- Carries the torque from two racking cranks to the cams that draw a breaker into its compartment.
- Datum: the outer face of the left cam; distances run to the right.
- The left cam is 5 mm thick, with a 16.2 mm square hole whose corners are rounded to 20.1 mm. Its slot lies square to the hole's sides.
- A 20 mm bush in the side frame follows, from 5.2 to 14.5 mm.
- Two crank hubs, bored 20 mm, have 6 mm cross holes at 147.5 and 227.5 mm. A small locking crank has a 4 mm one at 250.1 mm.
- A sleeve with a 6 mm hole at 306.5 mm joins on the right cam's own shaft, which begins at 318.5 mm.
- All cross holes lie 62° anticlockwise of the cam's slot, seen from the left.
- The cam is outside the frame, so the shaft enters bush and hubs from the left.
- Load: 80 N m at most, through 70°. 1,000 a year.

Everything on this shaft but the cam has to slide over it from the right-hand end, so it can have no shoulder. It is a plain S355 bright bar, 318.3 mm long, chamfered on the lathe and ground to 19.92 mm. That leaves 0.08 mm in the 20 mm bores.

- **Square:** only the last 5 mm are milled to 16 mm across flats, as deep as the cam. The square sets the cam's angle only roughly: the hole is 0.2 mm wider, which lets the cam turn 1° either way, or 1.7 mm at 100 mm from the shaft, and it also goes on a quarter turn wrong. So a jig holds the cam by its slot and the shaft by a pin in a cross hole while the cam is welded on flush. If one cam took all 80 N m, even the 16 mm circle inside the square would see only 80,000 / 804 = 100 MPa.
- **Cross holes:** three of 6 mm for the cranks and sleeve, which carry the racking torque, and one of 4 mm for the locking crank. They share one direction, so they are drilled in one setting, and the two racking cranks line up.
- **Right end:** it stops 0.2 mm short of the other shaft, so the two never press on each other inside the sleeve.
- **Finish:** zinc plating, but the square and its end face are masked and stay bare for the weld: zinc there would give off harmful fumes and make the weld porous. Once the cam is on, the end face and the weld are painted; the flats stay bare inside the cam's hole.

The part in build123d (millimetres):

```python
"""Racking shaft, along x, with +x to the left and the cam's slot toward +y.

x = 0 is the breaker's middle. The brief's datum, the left cam's outer face, is x = 213.5, and its distances run toward -x."""

import math
from build123d import *

SIDES = (1, -1)
SHEET = 3
PLAY = 0.2
RUN = 0.08
MECH_X = 45
RACK = (222, 87)
RACK_D = 20
RACK_SQUARE = 16
RACK_ANGLE = 153
RACK_CAM_X = 208.5
RACK_CAM_T = 5
RACK_CRANK_X = 28
RACK_HUB_PIN = 12
STUB_X = -105
KEEPER_T = 10
SCREW_X = 26
SCREW_Z = 124
NUT_TRAVEL = 52


def polar(centre, radius, angle):
    return centre[0] + radius * math.cos(math.radians(angle)), centre[1] + radius * math.sin(math.radians(angle))


def heading(a, b):
    return math.degrees(math.atan2(b[1] - a[1], b[0] - a[0]))


O = (0, 0)
NUT_Y = RACK[0] - NUT_TRAVEL / 2
NUT_ANGLE = heading(RACK, (NUT_Y, SCREW_Z))
CUT = Mode.SUBTRACT


def outline(*corners):
    """A face through corners (u, v) or (u, v, radius)."""
    points, runs, edges = [Vector(c[0], c[1]) for c in corners], [], []
    for k, (corner, at) in enumerate(zip(corners, points)):
        if len(corner) > 2 and corner[2]:
            back, on = (points[k - 1] - at).normalized(), (points[(k + 1) % len(points)] - at).normalized()
            half = math.radians(back.get_angle(on)) / 2
            reach, crown = corner[2] / math.tan(half), corner[2] / math.sin(half) - corner[2]
            runs.append((at + back * reach, at + (back + on).normalized() * crown, at + on * reach))
        else:
            runs.append((at,))
    if sum(a.cross(b).Z for a, b in zip(points, points[1:] + points[:1])) < 0:
        runs = [run[::-1] for run in runs[::-1]]
    for run, following in zip(runs, runs[1:] + runs[:1]):
        if len(run) == 3:
            edges.append(Edge.make_three_point_arc(*run))
        if (following[0] - run[-1]).length > 1e-6:
            edges.append(Edge.make_line(run[-1], following[0]))
    return Face(Wire(edges))


def disc(d, centre=O):
    return Face(Wire.make_circle(d / 2, Plane(origin=centre)))


def flats(across, sides, angle=0, radius=0):
    return outline(*((*polar(O, across / 2 / math.cos(math.pi / sides), angle + 360 * k / sides), radius) for k in range(sides)))


def along_x(x0, x1, *sketches, mode=Mode.ADD, draft=0):
    """Extrudes sketches in (y, z) from x0 to x1."""
    return extrude([Plane.YZ.offset(x0) * s for s in sketches], x1 - x0, taper=draft, mode=mode)


def spun(*corners, axis=Axis.Z, mode=Mode.ADD):
    """Revolves a profile of (radius, place along the axis[, corner radius])."""
    plane = Plane.XZ if axis == Axis.Z else Plane.XY if axis == Axis.Y else Plane.ZX
    return revolve(plane * outline(*corners), axis, mode=mode)


def turned(start, *steps, bore=0, lead=0.4, axis=Axis.Z):
    """A stepped round: each step is (diameter, where it ends); both ends, and each press seat, have a lead-in."""
    profile, at, sizes = [], start, [d for d, _ in steps]
    for (d, end), before, after in zip(steps, sizes[:1] + sizes, sizes[1:] + sizes[-1:]):
        profile += [(d / 2, at + 0.5 * (0 < d - before < 0.5)), (d / 2, end - 0.5 * (0 < d - after < 0.5))]
        at = end
    first, last = profile[0][0], profile[-1][0]
    if lead:
        profile = [(first - lead, start), (first, start + lead), *profile[1:-1], (last, at - lead), (last - lead, at)]
    return spun((bore / 2, start), *profile, (bore / 2, at), axis=axis)


RACK_PINS_X, RACK_PINS_ANGLE = [SCREW_X + s * (RACK_CRANK_X + RACK_HUB_PIN) for s in SIDES], NUT_ANGLE + 90
BAR_GRIP = SHEET + 2 * PLAY
BAR_CRANK_X = BAR_GRIP - MECH_X + KEEPER_T / 2
SHAFT_PINS = [*((6, x) for x in (*RACK_PINS_X, STUB_X + RACK_HUB_PIN)), (4, BAR_CRANK_X)]


def cam_square(x0, x1):
    along_x(x0, x1, (disc(2 * RACK_D) - flats(RACK_SQUARE, 4, 45)).face(), mode=CUT)


def shaft_pin_holes(pins):
    for d, x in pins:
        extrude(Plane(origin=(x, 0, 0), z_dir=(0, *polar(O, 1, RACK_PINS_ANGLE - RACK_ANGLE))) * disc(d), RACK_D, both=True, mode=CUT)


end = RACK_CAM_X + RACK_CAM_T
with BuildPart() as part:
    turned(STUB_X + PLAY, (RACK_D - RUN, end), axis=Axis.X)
    cam_square(RACK_CAM_X, end)
    shaft_pin_holes(SHAFT_PINS)

result = part.part
```
